An unmanned survey boat, 520 mm wide, is divided by one watertight wall, so that a hole in either end doesn't sink it. 150 are needed a year.

Datum: the boat's centreline, and heights z from the plane it stands on.
- The hull's inside is flat at z 67 near the centreline, then rises at 18 degrees to sides about 246 mm out at the joint, z 260. The deck's underside is at z 317.
- Both shells are formed plastic, and their inner faces vary from boat to boat.
- The wall is lowered into the open hull, and the deck comes down on it later.
- Two cable grommets sit at x -22 and 22, z 269. Each snaps into a 32 mm hole in a 4 mm panel.
- Load: water 250 mm deep on one side only.
- Wet, with no way through for bilge water.

Tightness matters more than strength here. As a strip 250 mm high under 2.5 kPa at its foot, the wall bends with about 10 N m per metre of width, which is 4 MPa in 4 mm sheet. ABS carries that easily, bonds well, and suits the grommets' 4 mm grip. It is routed from flat sheet, because under a laser ABS melts at the edge and gives off hydrogen cyanide.

Except at the joint, the outline stays 2 mm inside both shells, and adhesive fills that gap whatever the forming scatter. Something must set the gap, so two feet, 30 mm wide at x ±25, stand on the keel, and two pips, 16 mm wide at x ±104, reach the deck's underside.

Just above the joint the deck is wider than the hull. There I cut the outline back to the hull's width, so that the wall drops straight in. That opens the gap to about 8 mm on each side, between z 254 and 268, so a much thicker bead must go on there before the deck comes down, or the wall leaks at the joint. The two grommet holes are the only openings.

CAD program (CadQuery, mm):

```python
"""Main bulkhead, drawn lying flat: y is the height above the plane that the boat stands on, and z runs through the thickness, toward the stern."""

import math
import cadquery as cq

LENGTH, BEAM, HEIGHT = 1020, 520, 270
SKIN = 3  # nominal; the hull is formed keel up over a raised tool, which leaves its bottom the thickest part
KEEL_Z = 64
KNUCKLE_Z, DECK_Z, TOP_Z = KEEL_Z + 196, KEEL_Z + 256, KEEL_Z + HEIGHT
STERN_Y = -LENGTH / 2
KNUCKLE_LINE = [(243, STERN_Y), (255, -290), (BEAM / 2, -40), (253, 150), (225, 280), (165, 388), (76, 474), (0, LENGTH / 2)]
DECK_LINE = [(219, STERN_Y), (219, -290), (217, -40), (208, 140), (184, 255), (134, 348), (62, 424), (0, 458)]
FOOT_LINE = [(222, STERN_Y), (231, -290), (232, -40), (214, 105), (176, 195), (118, 268), (52, 320), (0, 340)]  # the sides run on down to the keel
DECK_LIP = 7
HULL_LIP = 11
DECK_EDGE = 9
HULL_EDGE = 9
KEEL_HALF, KEEL_R, DEADRISE = 48, 40, 18
ROCKER_R = 390
UNDER_DECK_Z = DECK_Z - SKIN
GLUE_LINE, BOND_GAP = 0.2, 2  # the gap takes the scatter of the formed shells, and is filled with adhesive
BULKHEAD_T = 4
MAIN_BULKHEAD_Y = -14
KEEL_FOOT_X = 25
KEEL_FOOT_W = 30
PIP_X = 104
PIP_W = 16
GROMMET_HOLE = 32
POWER_WAY = (-22, KEEL_Z + 205)
SIGNAL_WAY = (22, KEEL_Z + 205)
SIDES = (-1, 1)


def tan(degrees):
    return math.tan(math.radians(degrees))


def plan(line, inset=0, z=0):
    """Points and inward normals of a plan line, from the starboard quarter round the bow to the port quarter."""
    points = [cq.Vector(x, y, z) for x, y in line + [(-x, y) for x, y in line[-2::-1]]]
    stations = [0.0]
    for a, b in zip(KNUCKLE_LINE + KNUCKLE_LINE[-2::-1], KNUCKLE_LINE[1:] + KNUCKLE_LINE[-2::-1]):
        stations.append(stations[-1] + math.dist(a, b))
    curve = cq.Edge.makeSpline(points, parameters=stations)
    steps = [stations[-1] * k / 60 for k in range(61)]
    inward = [cq.Vector(0, 0, 1).cross(curve.tangentAt(s, mode="parameter")).normalized() for s in steps]
    return [(curve.positionAt(s, mode="parameter") + n * inset, n) for s, n in zip(steps, inward)]


def ring(points):
    """The closed outline through these points, with a straight stern."""
    side = cq.Edge.makeSpline(points, parameters=[float(k) for k in range(len(points))])
    return cq.Wire.assembleEdges([side, cq.Edge.makeLine(points[-1], points[0])])


def walls(low, high, depth):
    """The solid ruled between two plan lines, its sides taken in by depth."""
    leans = [math.hypot(1, (b - a).dot((n + m).normalized()) / (b.z - a.z)) for (a, n), (b, m) in zip(low, high)]
    rings = [ring([p + n * (depth * k) for (p, n), k in zip(line, leans)]) for line in (low, high)]
    return cq.Workplane(obj=cq.Solid.makeLoft(rings, True))


def flat_slice(body, y, top, crease, edge):
    """A plate with the section of a body at a station, up to a height. The long edges between the two heights of crease are rounded."""
    low, high = crease
    stretch = (
        cq.Workplane("XY", origin=(0, y, 0))
        .box(2 * BEAM, 100, 2 * top)
        .intersect(body)
        .edges(cq.selectors.BoxSelector((-BEAM, y - 10, low), (BEAM, y + 10, high)))
        .fillet(edge)
    )
    face = (
        cq.Workplane("XZ", origin=(0, y, 0))
        .add(stretch)
        .section()
        .faces()
        .translate((0, -y, 0))
        .rotate((0, 0, 0), (1, 0, 0), -90)
        .val()
    )
    return cq.Workplane(obj=cq.Solid.extrudeLinear(face, cq.Vector(0, 0, BULKHEAD_T)))


def hull_plate(y, depth):
    """The hull's section, up to the knuckle: its outside at depth 0, its inside at depth SKIN."""
    corner, wide = KEEL_HALF - depth * tan(DEADRISE / 2), BEAM / 2 + 20
    rise = depth + (wide - corner) * tan(DEADRISE)
    vee = (  # flat keel and vee panels
        cq.Workplane("XZ", origin=(0, y, KEEL_Z))
        .polyline([(-corner, depth), (corner, depth), (wide, rise), (wide, ROCKER_R - 10), (-wide, ROCKER_R - 10), (-wide, rise)])
        .close()
        .extrude(100, both=True)
        .edges("|Y")
        .edges("<Z")
        .fillet(KEEL_R - depth)
    )
    body = walls(plan(FOOT_LINE, 0, KEEL_Z - 1), plan(KNUCKLE_LINE, HULL_LIP, KNUCKLE_Z), depth).intersect(vee)
    return flat_slice(body, y, DECK_Z, (KEEL_Z + 30, KNUCKLE_Z - 30), HULL_EDGE - depth)


def deck_plate(y, depth):
    """The deck's section, from the knuckle up: its outside at depth 0, its inside at depth SKIN."""
    foot, top = plan(KNUCKLE_LINE, DECK_LIP, KNUCKLE_Z + SKIN), plan(DECK_LINE, 0, DECK_Z)
    run_on = SKIN / (DECK_Z - KNUCKLE_Z - SKIN)
    body = walls([(a + (a - b) * run_on, n) for (a, n), (b, m) in zip(foot, top)], top, depth)
    return flat_slice(body, y, DECK_Z - depth, (DECK_Z - depth - 1, DECK_Z - depth + 1), DECK_EDGE - depth)


def bulkhead(y):
    """The plate at a station. It keeps the bond gap from both shells (more at the joint, where it is cut to the hull's width), stands on two feet, and two pips under the flat of the deck gauge the gap there."""
    hull = hull_plate(y, SKIN + BOND_GAP)
    deck = deck_plate(y, SKIN + BOND_GAP)
    width = hull.faces("<Z").val().BoundingBox().xlen - 2 * GLUE_LINE
    joint = cq.Workplane("XY").rect(width, 2 * TOP_Z).extrude(BULKHEAD_T)
    feet = (
        cq.Workplane("XY")
        .pushPoints([(s * KEEL_FOOT_X, KEEL_Z + SKIN + BOND_GAP) for s in SIDES])
        .rect(KEEL_FOOT_W, 2 * BOND_GAP)
        .extrude(BULKHEAD_T)
    )
    pips = (
        cq.Workplane("XY")
        .pushPoints([(s * PIP_X, UNDER_DECK_Z - BOND_GAP) for s in SIDES])
        .rect(PIP_W, 2 * BOND_GAP)
        .extrude(BULKHEAD_T)
    )
    return deck.intersect(joint).union(hull).union(feet).union(pips)


holes = cq.Workplane("XY").pushPoints([POWER_WAY, SIGNAL_WAY]).circle(GROMMET_HOLE / 2).extrude(BULKHEAD_T)

result = bulkhead(MAIN_BULKHEAD_Y + BULKHEAD_T).cut(holes)
```
